- Insulates the end of one stator tooth, where the coil's wire turns over it. A motor has 12 teeth, 30° apart, with one part at each end: 120,000 a year.
- Datum: the stack's end face and the shaft axis.
- Tooth: 10 mm wide, its shank from radius 40.5 to 53 mm. A hole behind it, centred at radius 54 mm, measures 1.8 mm radially by 2.2 mm.
- Slot liners, 0.25 mm thick, insulate the tooth's sides and stand 3 mm out of the stack there.
- Coil: four layers, 1.4 mm apart, of wire 1.37 mm over its enamel. The tightest inside bend is 1.9 mm, and the wire must run 1.8 mm straight past the stack before it bends.
- A winding needle 3 mm wide passes between neighbouring teeth.
- Keep outside radius 38.5 mm (rotor bore) and inside 56.4 mm (leads).
- At the rear, a wiring ring rests on these parts. Its skirt, 38.8 mm in outside radius, reaches 2 mm down inside the inner cheeks and centres it.
- 122 V, hot, varnished afterwards.

At 120,000 a year this is a moulding. Glass-filled PBT insulates, and stays stiff under the pull of the wire.

A saddle as wide as the tooth carries the first layer. It is 3.7 mm high: 1.8 mm of straight run plus the 1.9 mm bend, which is also the radius on its edges. Four layers on it reach 9.3 mm, so the cheeks at both ends are 9.5 mm high and the wiring ring clears the wire.

The cheeks are 16 mm wide. While the parts sit square, neighbouring inner cheeks then stand 4.7 mm apart, which passes the 3 mm needle. The inner cheek is 1.6 mm thick and starts at radius 38.9 mm, clear of the rotor bore and of the wiring ring's skirt; the outer one is 2.4 mm thick.

A peg of 1.7 × 2.1 mm, 2 mm long, drops into the stack's hole and stops the part sliding outward. It also limits how far the part turns: with 0.05 mm of play on each side, that is 2.8°, and two neighbours turned toward each other still leave 3.5 mm for the 3 mm needle. A peg of 1.6 × 2 mm would allow 6° and leave only 2.2 mm. The peg's thickness and width are therefore held to ±0.03 mm, which keeps at least 3.1 mm open. The mould parts at the face on the stack, with 1° of draft on the cheeks.

The part in FreeCAD (millimetres):

```python
"""Bobbin end."""

import math

import FreeCAD as App
import Part
from FreeCAD import Vector

CORE_DRAFT = 3  # degrees, on the peg
TOOTH_W = 10
SHOE_X, YOKE_X = 40.5, 53  # the ends of a tooth's shank
PEG_X = 54
PEG_T = 1.7  # 0.05 of play on each side in the stack's hole, so that the part can't turn into the needle's way
PEG_W = 2.1
PEG_L = 2
BOBBIN_H, BOBBIN_W, BOBBIN_DRAFT = 9.5, 16, 1
BOBBIN_INNER_T, BOBBIN_OUTER_T = 1.6, 2.4
WIRE_D = 1.3
ENAMEL = 0.035
WIRE_BEND = 2.6
COIL_OVERHANG = 1.8
SADDLE_R = WIRE_BEND - WIRE_D / 2 - ENAMEL


def drafted_block(x, t, w, h, draft):
    """A block centred on (x, 0) that stands on z = 0 and narrows upwards."""
    d = h * math.tan(math.radians(draft))
    block = Part.makeWedge(
        x - t / 2, 0, -w / 2, -w / 2 + d, x - t / 2 + d,
        x + t / 2, h, w / 2, w / 2 - d, x + t / 2 - d,
    )
    return block.rotated(Vector(0, 0, 0), Vector(1, 0, 0), 90)  # the wedge narrows along y


inner, outer = SHOE_X, YOKE_X

saddle_h = COIL_OVERHANG + SADDLE_R
saddle = Part.makeBox(outer - inner + 2, TOOTH_W, saddle_h, Vector(inner - 1, -TOOTH_W / 2, 0))
top_sides = [
    e for e in saddle.Edges
    if e.CenterOfMass.z > saddle_h - 0.01 and abs(e.CenterOfMass.y) > TOOTH_W / 2 - 0.01
]
saddle = saddle.makeFillet(SADDLE_R, top_sides)

# the cheeks
inner_cheek = drafted_block(inner - BOBBIN_INNER_T / 2, BOBBIN_INNER_T, BOBBIN_W, BOBBIN_H, BOBBIN_DRAFT)
outer_cheek = drafted_block(outer + BOBBIN_OUTER_T / 2, BOBBIN_OUTER_T, BOBBIN_W, BOBBIN_H, BOBBIN_DRAFT)

peg = drafted_block(PEG_X, PEG_T, PEG_W, PEG_L, CORE_DRAFT)
peg = peg.rotated(Vector(0, 0, 0), Vector(1, 0, 0), 180)  # points down

bobbin = saddle.multiFuse([inner_cheek, outer_cheek, peg]).removeSplitter()

result = bobbin
Part.show(result)
```
